Warm air in a small incubating chamber is moved by a fan on top of the shaker's own drive shaft. It has to throw air outward over a ring heater; the air returns from above through a perforated tray. Heights are from the chamber's floor.

- Speed: 200 to 1,200 rpm.
- Shaft: 8 mm in diameter, ending 28 mm up.
- A hub on the shaft, 24 mm in diameter, has its lower face 14 mm up, with three M3 threads in it on an 8.5 mm radius, 120° apart. The fan is screwed on from below.
- The shaft comes through a fixed sleeve, 18 mm outside and 8 mm high. Spills dripping from the tray must not fall into it.
- Heater: its tube's inner edge is 79.7 mm from the axis, 10 to 16.5 mm up. It may reach 480 °C.
- The tray's lowest point over the fan is 36.5 mm up; the tray circles with a radius of 1.5 mm.
- The chamber is wiped with 70% ethanol.
- 600 a year are made.

So near a heater at 480 °C the fan should be metal, and one piece of sheet is enough. It is laser-cut from 1 mm 5052-H32, which takes a bend of 1 mm inside radius, and then tumbled.

The disc has a 66 mm radius and stays nearly 14 mm from the heater's tube. Eight straight blades are bent up out of their own notches, so nothing has to be riveted or welded on. They run from 34 to 62 mm radius, and at 1,200 rpm their tips move at 125.7 rad/s x 0.062 m = 7.8 m/s. They stand 15 mm high, level with the shaft's end and clear of the tray.

The notches begin 33 mm from the axis. Inside that the disc is closed but for its shaft and screw holes, which the hub covers, so drips land well outside the 18 mm sleeve. At least 11 mm of sheet is left between neighbouring notches.

The model, in CadQuery:

```python
"""Fan. z = 0 is the disc's underside, 13 mm above the chamber's floor."""

from math import cos, radians, sin
import cadquery as cq

CLEAR = {2: 2.4, 3: 3.4, 4: 4.5, 5: 5.5, 6: 6.6, 10: 10.5}  # clearance holes by thread


def polar(r, *angles):
    return [(r * cos(radians(a)), r * sin(radians(a))) for a in angles]


FAN_R = 66
FAN_T = 1
BLADES = 8
BLADE_SPAN = (34, 62)
BLADE_H = 15
HUB_SCREWS = polar(8.5, 60, 180, 300)
SHAFT_D = 8

root, tip = BLADE_SPAN

fan = (
    cq.Workplane("XY")
    .circle(FAN_R)
    .circle(SHAFT_D / 2 + 0.1)
    .pushPoints(HUB_SCREWS)
    .circle(CLEAR[3] / 2)
    .extrude(FAN_T)
)

notch = cq.Workplane("XY", origin=(root - FAN_T, 0, 0)).box(
    FAN_R, BLADE_H + 2 * FAN_T, FAN_T, centered=False
)

blade = (
    cq.Workplane("YZ", origin=(root, 0, 0))
    .moveTo(-FAN_T, 0)
    .lineTo(0, 0)
    .tangentArcPoint((2 * FAN_T, 2 * FAN_T), relative=False)
    .lineTo(2 * FAN_T, BLADE_H)
    .lineTo(FAN_T, BLADE_H)
    .lineTo(FAN_T, 2 * FAN_T)
    .tangentArcPoint((0, FAN_T), relative=False)
    .lineTo(-FAN_T, FAN_T)
    .close()
    .extrude(tip - root)
)

for i in range(BLADES):  # each blade is bent up out of its notch
    angle = i * 360 / BLADES
    fan = fan.cut(notch.rotate((0, 0, 0), (0, 0, 1), angle))
    fan = fan.union(blade.rotate((0, 0, 0), (0, 0, 1), angle))

result = fan
```
